The main breaker of our switchboard sits in a fixed steel cassette made of a base tray, a hood and two equal sides. This note is for the side: two per cassette, 400 a year.

Measure x from the cassette's middle, y rearward from the frame's front and z from the cassette's underside. The base's rim ends at z 80 and the hood's begins at z 340. Both rims have their outer faces at x 149.5 and run from y 15 to 245. The side joins the two and holds the hood up. Bolt heads and rail pegs stand out of the base's rim up to z 31, and must stay free.

The cassette is lifted into the board by a sling, with the breaker in it, about 50 kg by estimate. It passes between uprights at x 172. The board's roof keeps it dry; the room is at 35 °C.

A gap of 260 mm between two rims has to be bridged, and the same part must take the lifting sling. A flat plate does both, so there is nothing to bend, and one shape serves left and right.

It is laser cut from 3 mm galvanised steel, 224 deep and 320 high. That laps each rim by 30 mm, which gives room for a row of spot welds. The lower edge lies at z 50, clear of the bolt heads that reach z 31. Lying outside the rims, the plate ends at x 152.5, some 20 mm inside the uprights.

Two 22 mm holes near the front edge take the sling, one above the other, both between the rims. Half of 50 kg is 245 N. The raw edge of 3 mm sheet would cut a sling that is threaded through it, so the sling ends in hooks of 8 mm round steel, which are put in from outside. A shackle would not do, as it can't reach round the sheet and the hood above the holes. On 8 x 3 mm of hole edge this bears with about 10 N/mm², which is little for steel. Three upright openings, 24 x 110, lie behind them. The weight lies there too, so a second sling is hooked into them in the same way.

The part in build123d (millimetres):

```python
"""Cassette side. Spot welded to base and hood. The origin lies in the middle of the sheet's thickness and at half the cassette's height (z 210 from its underside); y counts from the frame's front. The round holes take a sling's hooks."""

from build123d import *

DRAFT = 1
PLATE = 3  # sheet of the cassette and the breaker
CASSETTE_HEIGHT = 420
CASSETTE_Y = (15, 245)
CASSETTE_RIM = 80
CENTRE = ((0, 0),)


def sketch_plane(axis, at):
    return {"x": Plane.YZ.offset(at), "y": Plane.XZ.offset(-at), "z": Plane.XY.offset(at)}[axis]


def figure(axis, at, size, spots=CENTRE, r=0):
    """A sketch of circles (a diameter), rectangles (a pair) or polygons (a list), with corners of radius r."""
    with BuildSketch(sketch_plane(axis, at)) as sketch:
        with Locations(*spots):
            if isinstance(size, list):
                Polygon(*size, align=None)
            elif not isinstance(size, tuple):
                Circle(size / 2)
            elif r == min(size) / 2:
                SlotOverall(max(size), min(size), rotation=90 * (size[1] > size[0]))
            elif r:
                RectangleRounded(*size, r)
            else:
                Rectangle(*size)
        if r and isinstance(size, list):
            fillet(sketch.vertices(), r)
    return sketch.sketch


def raised(sketch, axis, span, mode=Mode.ADD, draft=0, r=0):
    """Extrudes a sketch along the axis over the span. With draft (degrees) it narrows toward the span's end."""
    way = Vector(*[(a == axis) * (span[1] - span[0]) for a in "xyz"])
    solids = [Solid.extrude(face, way) for face in sketch.faces()]
    if draft:
        root = Plane(sketch.faces()[0].center(), z_dir=way)
        solids = [solid.draft(solid.faces().sort_by(Axis(root.origin, way))[1:-1], root, draft) for solid in solids]
    if r:
        solids = [solid.fillet(r, [edge for edge in solid.edges() if abs((edge % 0).dot(way.normalized())) > 0.5]) for solid in solids]
    add(solids, mode=mode)


def pad(axis, span, size, spots=CENTRE, r=0, draft=0, mode=Mode.ADD):
    """Walls with a mould's draft keep their corner radius from end to end."""
    after = r if 0 < abs(draft) <= 2 * DRAFT and isinstance(size, tuple) and r < min(size) / 2 else 0
    raised(figure(axis, span[0], size, spots, r - after), axis, span, mode, draft, after)


def cut(axis, span, size, spots=CENTRE, r=0, draft=0):
    pad(axis, span, size, spots, r, draft, Mode.SUBTRACT)


def both(size, middle=0):
    return middle - size / 2, middle + size / 2


def row(count, pitch, middle=0):
    return [middle + (k - (count - 1) / 2) * pitch for k in range(count)]


def grid(us, vs):
    return [(u, v) for u in us for v in vs]


long, y = CASSETTE_Y[1] - CASSETTE_Y[0] - 2 * PLATE, sum(CASSETTE_Y) / 2 - PLATE
with BuildPart() as part:
    pad("x", both(PLATE), (long, CASSETTE_HEIGHT - 2 * CASSETTE_RIM + 60), [(y, 0)], r=6)
    cut("x", both(PLATE), (24, 110), grid(row(3, 45, y + 25), [0]), r=6)
    cut("x", both(PLATE), 22, grid([45], both(200)))

result = part.part
```
